On top of a robot's camera mast a bought actuator turns the camera head, about 0.6 kg, with up to 3 N m, and this part must join the actuator to the mast and keep it dry in rain. Heights run from the mast post's upper end: the post below is 16 in diameter with a 10 bore, and has M3 threads on one side at −18 and −27; the actuator hangs by a flange at +36 with three holes on a 60 circle, its 50 mm body reaches down to +20, and its plug and a 3.2 mm cable from the post need room under that. The turning head is 78 across and starts at +50, with a 62 mm skirt that dips inside and runs in a lip seal 62 × 72 × 5. Forty masts are built a year.

A narrow post below and a wide drive above call for a cup on a sleeve, with screw posts inside. Milling that from the solid wastes most of the block, and 40 a year do not pay for a mould, so it is printed in PA12.

The sleeve slips 32 mm over the post and stops on a ledge with an 11 mm hole for the cable. Two M3 screws keep it from turning: 3 N m at the post's 8 mm radius is 375 N, or 188 N each, about 22 MPa on the 2.85 mm wall. A cone widens from there to the 78 mm cup, the same width as the head above.

The cup's floor lies 10 mm below the actuator and dips a further 8 in the middle, so the plug and a bend of cable fit. Three 8 mm posts carry the flange and take self-tapping screws. The rim ends at +49, 1 mm under the head, and holds the lip seal in a 5 mm deep bore. A small hollow box stands out at the rear. On its −y side box and cup meet at y = −15, so the hollow stops at y = −12: the box's side is 8 mm thick, and 3 mm of wall is left at the joint. With an even 3 mm side the hollow would reach y = −17 and break out between box and cup, in a slit 0.9 mm wide and 29 mm high that lets rain in.

CAD program (FreeCAD, mm):

```python
"""Pan housing. z is the height above the floor; the mast post's upper end lies at z = 520."""

import math
import FreeCAD as App
import Part
from FreeCAD import Vector


def polar(radius, angle):
    return radius * math.cos(math.radians(angle)), radius * math.sin(math.radians(angle))


POST_D = 16
POST_END = 520
PAN_D, PAN_NECK, PAN_SLEEVE, PAN_CONE, PAN_BASE, PAN_Z, PAN_FLANGE, PAN_PCD, PAN_SCREWS = 78, 22, 488, 507, 527, 570, 556, 60, (493, 502)
PAN_SEAL = (62, 72, 5)
CLEAR = {2.5: 2.9, 3: 3.4, 4: 4.5, 5: 5.5, 6: 6.6, 8: 9}
PILOT_HOLE = 2.3  # for the 2.9 screws in plastics
CY = Vector(0, 1, 0)
CZ = Vector(0, 0, 1)


def ring_of(pcd, count):
    return [polar(pcd / 2, 360 * k / count) for k in range(count)]


def level(points, z):
    return [Vector(x, y, z) for x, y in points]


def section(*corners):
    """The half section of a turned piece, from corners (diameter, z) or (diameter, z, chamfer)."""
    spots, points = [Vector(c[0] / 2, 0, c[1]) for c in corners], []
    for k, (corner, p) in enumerate(zip(corners, spots)):
        neighbours = spots[k - 1], spots[(k + 1) % len(spots)]
        points += [p + (q - p).normalize() * corner[2] for q in neighbours] if len(corner) > 2 else [p]
    return Part.Face(Part.makePolygon(points + points[:1]))


def turn(*corners):
    return section(*corners).revolve(Vector(0, 0, 0), CZ, 360)


def oblong(x0, x1, y0, y1, z0, z1, radius):
    """A block with rounded upright edges."""
    block = Part.makeBox(x1 - x0, y1 - y0, z1 - z0, Vector(x0, y0, z0))
    return block.makeFillet(radius, [e for e in block.Edges if e.BoundBox.ZLength > 1])


def cylinders(points, into, diameter, length):
    return [Part.makeCylinder(diameter / 2, length, p, into) for p in points]


top = PAN_Z - 1
housing = turn(
    (POST_D + 0.3, PAN_SLEEVE, 0.5), (PAN_NECK, PAN_SLEEVE, 0.8), (PAN_NECK, PAN_CONE), (42, PAN_CONE, 2), (51, PAN_BASE), (PAN_D, PAN_BASE, 2),
    (PAN_D, top, 0.8), (PAN_SEAL[1] - 0.08, top, 0.5), (PAN_SEAL[1] - 0.08, top - PAN_SEAL[2]),
    (PAN_D - 8, top - PAN_SEAL[2]), (PAN_D - 8, PAN_BASE + 3), (44, PAN_BASE + 3), (41, POST_END + 2), (11, POST_END + 2),
    (11, POST_END), (POST_D + 0.3, POST_END))
housing = housing.fuse(oblong(-PAN_D / 2 - 17, -PAN_D / 2 + 3, -20, 14, PAN_BASE + 3, top, 3))  # the box at its rear
housing = housing.cut(oblong(-PAN_D / 2 - 14, -PAN_D / 2 + 8, -12, 11, PAN_BASE + 6, top - PAN_SEAL[2] - 2, 2))  # it stops 3 short of the joint of box and cup at y = -15
housing = housing.fuse(cylinders(level(ring_of(PAN_PCD, 3), PAN_BASE + 2), CZ, 8, PAN_FLANGE - PAN_BASE - 2))
housing = housing.cut(cylinders(level(ring_of(PAN_PCD, 3), PAN_FLANGE), Vector(0, 0, -1), PILOT_HOLE, 9))
housing = housing.cut(cylinders([Vector(0, -PAN_NECK / 2, z) for z in PAN_SCREWS], CY, CLEAR[3], 4))

result = housing.removeSplitter()
Part.show(result)
```
